Holds a robot's tilting hand at the end of its forearm. It hangs 0.9 m from an elbow drive that is near its limit, so weight counts. Datum: the wrist centre; x along the bend axis, y ahead along the forearm.

- Forearm: face at y = −235, spigot 68 x 11, eight M8 bolts on a 114 circle, two 6 mm dowels, top and bottom.
- Bend reducer: seat at x = −80, spigot 160 x 38, twelve M8 on a 182 circle.
- A bearing plate closes the other side at x = 44, behind y = −62, with six M8 bolts and two 6 mm dowels.
- Two 20 x 32 x 7 bearings and a 0.3 shim on the forearm axis, y −86 to −72.
- Mitre gears 58 across run in grease, on shafts along x at y = −183 and −119.
- The hand's hub, 112 across, turns ±125° between x = −42 and 44.
- Bend torque: 735 N m, 1,840 at peak.
- Need: 1,200 yearly.

The housing is a gear chamber behind and a reducer ring at one side, joined so that the hand can swing between. Only a casting makes that in one light piece: A356 in sand, with one core for the chamber and one for the ring, treated to T6 before it is machined.

The ring is 206 across. Round the bore of 160 that leaves 23, which puts the M8 threads near its middle. The chamber has walls of about 10 and opens toward the bearing plate, so the gears on the two shafts along x go in from there; those on the forearm axis pass through the spigot's bore. Its nose narrows toward the hub and ends 6 short of it.

All the bend torque passes from ring to chamber at one side. A web with a blend of 48 spreads it there and falls away toward the hand. I expect about 90 MPa in it at peak, an estimate still to be tested. The spigot's bore sets the place on the forearm, so both dowels lie in radial slots and set only the angle.

The part in CadQuery (millimetres):

```python
"""Wrist housing."""

import math
import cadquery as cq

STOCK = 3  # on the machined faces of castings
DRAFT = 1.5
PRINT = 30  # length of a core print
TIGHT = 0.01  # k5 journals lie so far over their nominal size, M6 seats so far under it
LEAD = 0.8  # lead-in of seats
EDGE_BREAK = 0.8  # on the open rims of machined faces, where a casting is too long for the tumbler
REAM_SPARE = 0.5  # a blind hole is drilled so much deeper than it is reamed
SLOT_SPARE = 2  # a dowel's slot is so much longer than it is wide
PITCH = {8: 1.25}
COUNTERBORE = {10: 18}
SHIM = 0.3  # behind each mitre gear's bearings, picked from a set of 0.1 to 0.5 to give the backlash
ZERO_PIN = 4  # each joint has a hole on either side of it, which a two-pin gauge enters only at the joint's zero
BEARINGS = {"6804": (20, 32, 7, 23.8)}  # ISO 15: bore, outside, width, shoulder of the inner ring
WAYS = {"+X": (1, 0, 0), "-X": (-1, 0, 0), "-Y": (0, -1, 0), "+Z": (0, 0, 1), "-Z": (0, 0, -1)}


def at(axis, x=0, y=0, z=0):
    """A place whose z points along that axis."""
    return cq.Location(cq.Plane((x, y, z), (0, 0, 1) if axis[1] == "Y" else (0, 1, 0), WAYS[axis]))


def evenly(count):
    return [(k + 0.5) * 360 / count for k in range(count)]


def ring(place, circle, angles):
    return [place * cq.Location((0, 0, 0), (0, 0, 1), a) * cq.Location((circle / 2, 0, 0)) for a in angles]


def box_outline(x0, x1, y0, y1, r=0):
    return [(x0, y0, r), (x1, y0, r), (x1, y1, r), (x0, y1, r)]


def mirrored(half):
    """An outline from its half on the positive side of the first axis."""
    return [*half, *((p[0], -p[1], *p[2:]) for p in reversed(half))]


def outline(points, plane="XY"):
    """A closed wire from corners (u, v) or (u, v, radius)."""
    wire = cq.Workplane(plane)
    neighbours = zip(points[-1:] + points[:-1], points, points[1:] + points[:1])
    for i, (before, point, after) in enumerate(neighbours):
        p, r = cq.Vector(*point[:2]), point[2] if len(point) > 2 else 0
        u = (cq.Vector(*before[:2]) - p).normalized()
        v = (cq.Vector(*after[:2]) - p).normalized()
        half = u.getAngle(v) / 2
        back = r / math.tan(half)
        start, end = p + u * back, p + v * back
        wire = wire.lineTo(start.x, start.y) if i else wire.moveTo(start.x, start.y)
        if r:
            middle = p + (u + v).normalized() * (r / math.sin(half) - r)
            wire = wire.threePointArc((middle.x, middle.y), (end.x, end.y))
    return wire.close()


def turn(section, *places):
    """Revolves a half section (radius, height) about the z of each place."""
    solid = outline(section, "XZ").revolve(360, (0, 0, 0), (0, 1, 0)).val()
    return cq.Workplane().newObject([solid.moved(place) for place in places])


def disc(places, d, z0, z1):
    return turn(box_outline(0, d / 2, z0, z1), *places)


def across_x(x, way=1):
    return cq.Plane((x, 0, 0), (0, 1, 0), (way, 0, 0))  # sketches in (y, z)


def drafted(points, x0, x1, draft=DRAFT):
    """A prism that narrows from its parting plane at x0. Its outline is symmetrical in z."""
    return outline(points, across_x(x0, math.copysign(1, x1 - x0))).extrude(abs(x1 - x0), taper=draft)


def blind(places, d, depth, over, core, spare):
    """Blind holes, which end in the drill's point."""
    r, end = d / 2, -depth - spare
    return turn([(0, over), (r, over), (r, -depth), (core, -depth), (core, end), (0, end - 0.18 * d)], *places)


def tapped(places, size, depth, over=0):
    return blind(places, size, depth, over, (size - PITCH[size]) / 2, 2 * PITCH[size])


def reamed(places, d, depth, over=0):
    return blind(places, d, depth, over, d / 2 - 0.1, REAM_SPARE)


def bored(place, d, depth):
    r = d / 2
    return turn([(0, 0), (r + LEAD, 0), (r, -LEAD), (r, -depth), (0, -depth)], place)


def slotted(places, d, depth):
    """Slots for dowels, which point at what sets the place, and so set only the angle."""
    slot = cq.Workplane().slot2D(d + SLOT_SPARE, d).extrude(-depth).val()
    return cq.Workplane().newObject([slot.moved(place) for place in places])


# the cycloidal reducer that bends the wrist
GEAR_BODY, GEAR_SPIGOT = 160, 38
GEAR_CIRCLE, GEAR_SCREWS, GEAR_SCREW = 182, 12, 8

MITRE_BACK = 31
BEND_CROSS, TWIST_CROSS = -183, -119  # the cross shafts behind the wrist centre
WRIST_REAR = -235
WRIST_PILOT = 68
TIP_CIRCLE, TIP_ANGLES = 114, [side + a for side in (0, 180) for a in (-36, -12, 12, 36)]
FORK = 44
DISC_R = 103
BEND_SEAT_X = -80
BLOCK_X = -90
WRIST_PARTING = -72
BLOCK_SIDE = mirrored([(-62, 12, 8), (-88, 43, 16), (-120, 44, 16), (-148, 66, 24), (WRIST_REAR - 4, 66, 7)])
BLOCK_DRAFT = 1
WEB_SIDE, WEB_INSIDE = mirrored([(-62, 81), (-104, 43, 48), (-150, 63)]), mirrored([(-62, 56), (-104, 47, 48), (-150, 58)])
WEB_X = (BEND_SEAT_X + STOCK, -FORK - 2)
TIP_DOWELS = (0, 180)
BLOCK_THREADS = [(-6, -170), (-6, -200)]  # on top, for the gripper's valve or hose clip
CHEEK_SCREWS = [(y, z) for y in (-152, -202) for z in (-47, 47)] + [(-76, -11), (-76, 11)]
CHEEK_DOWELS = [(-177, -47), (-177, 47)]
BLOCK_SEATS = [at("+Z", x, y, BLOCK_SIDE[4][1] - 1) for x, y in BLOCK_THREADS]


def wrist_housing_body():
    back = mirrored([(-116, 41, 18), BLOCK_SIDE[3], (*BLOCK_SIDE[4][:2], 16)])
    web = cq.Solid.makeLoft([
        outline(WEB_SIDE, across_x(WRIST_PARTING)).val(),
        outline(WEB_INSIDE, across_x(WEB_X[1])).val()])
    return (
        drafted(BLOCK_SIDE, WRIST_PARTING, FORK + 2, BLOCK_DRAFT)
        .union(drafted(back, WRIST_PARTING, BLOCK_X).faces("<X").edges().fillet(14))
        .union(drafted(WEB_SIDE, WRIST_PARTING, WEB_X[0]))
        .union(web)
        .union(turn([(0, BEND_SEAT_X - 2), (DISC_R - 0.3, BEND_SEAT_X - 2), (DISC_R, WRIST_PARTING), (DISC_R - 0.2, -67, 6), (88, -FORK - 1, 3), (0, -FORK - 1)], at("+X")))
    )


def wrist_housing_cores():
    rear = WRIST_REAR + 20
    chamber = (
        drafted(box_outline(rear, TWIST_CROSS + 32, -34, 34, 10), FORK + 2, -34, 0.5)
        .faces("<X").edges().fillet(6)
        .union(outline(mirrored([(-130, 36, 8), (-154, 56, 12), (rear + 3, 56, 10)]), across_x(BLOCK_X + 9)).extrude(23 - BLOCK_X - 9))
        .union(outline(box_outline(WRIST_REAR + 8, rear + 20, -48, 48, 8), across_x(BLOCK_X + 9)).extrude(36))
        .cut(turn([(0, -18), (7, -18, 2), (9, 0), (0, 0)], *BLOCK_SEATS))
        .union(disc([at("-Y", y=WRIST_REAR)], WRIST_PILOT - 2 * STOCK, -24, 4))
    )
    bore = GEAR_BODY / 2 - 2
    gear = turn([(0, BEND_SEAT_X - PRINT), (bore - 1, BEND_SEAT_X - PRINT), (bore, WRIST_PARTING), (bore - 0.6, 2 - FORK), (0, 2 - FORK)], at("+X"))
    return chamber, gear


BEND_SEAT, WRIST_FACE = at("-X", BEND_SEAT_X), at("-Y", y=WRIST_REAR)
BEND_SEAT_R = DISC_R - 0.2  # what the draft leaves of the ring at its seat
NOSE_Y = TWIST_CROSS + MITRE_BACK + 2
WRIST_PLUGS = [at("-X", BLOCK_X + 1.5, BEND_CROSS, z) for z in (0, -38)]
NOSE_DEPTH = 2 * BEARINGS["6804"][2] + SHIM


def make_wrist_housing():
    housing = wrist_housing_body()
    for core in wrist_housing_cores():
        housing = housing.cut(core)

    # the reducer's seat, and the plugs beside it
    housing = (
        housing
        .cut(disc([BEND_SEAT], 2 * DISC_R + 4, 0, 12))
        .cut(bored(BEND_SEAT, GEAR_BODY, GEAR_SPIGOT + 2))
        .cut(tapped(ring(BEND_SEAT, GEAR_CIRCLE, evenly(GEAR_SCREWS)), GEAR_SCREW, 16))
        .cut(disc(WRIST_PLUGS, COUNTERBORE[10], 0, 2))
        .cut(disc(WRIST_PLUGS, 10, -9, 0))
    )

    # the bearing plate's seat
    housing = (
        housing
        .cut(cq.Workplane(origin=(FORK, WRIST_REAR - 8, -70)).box(2 * STOCK, -55 - WRIST_REAR + 8, 140, centered=False))
        .cut(tapped([at("+X", FORK, y, z) for y, z in CHEEK_SCREWS], 8, 14))
        .cut(reamed([at("+X", FORK, y, z) for y, z in CHEEK_DOWELS], 6, 9))
    )

    # the rear face, and the nose bearings' seat in line with its pilot
    housing = (
        housing
        .cut(cq.Workplane(origin=(BLOCK_X - 5, WRIST_REAR - 2 * STOCK, -70)).box(FORK + 11 - BLOCK_X, 2 * STOCK, 140, centered=False))
        .cut(bored(WRIST_FACE, WRIST_PILOT, 22))
        .cut(disc([at("-Y", y=NOSE_Y)], 48, 0, 3))
        .cut(bored(at("-Y", y=NOSE_Y), BEARINGS["6804"][1] - TIGHT, NOSE_DEPTH))
        .cut(disc([at("-Y", y=NOSE_Y + NOSE_DEPTH + 2)], 27, 0, 3))
        .cut(tapped(ring(WRIST_FACE, TIP_CIRCLE, TIP_ANGLES), 8, 17))
        .cut(slotted(ring(WRIST_FACE, TIP_CIRCLE, TIP_DOWELS), 6, 9))  # the pilot sets the place
    )

    housing = (
        housing
        .cut(reamed([at("-Z", WRIST_PARTING, 0, -DISC_R)], ZERO_PIN, 6, STOCK))
        .cut(tapped(BLOCK_SEATS, 8, 10, STOCK))
    )

    r = BEND_SEAT_R
    housing = housing.cut(turn([(r - EDGE_BREAK - 1, 1), (r + 1, 1), (r + 1, -EDGE_BREAK - 1)], BEND_SEAT))
    rim = housing.faces(">X").val().outerWire().Edges()
    rim = sorted(rim, key=lambda e: e.Center().y)[1:]
    return housing.newObject(rim).chamfer(EDGE_BREAK)  # round the bearing plate's seat, but for its rear end


result = make_wrist_housing()
```
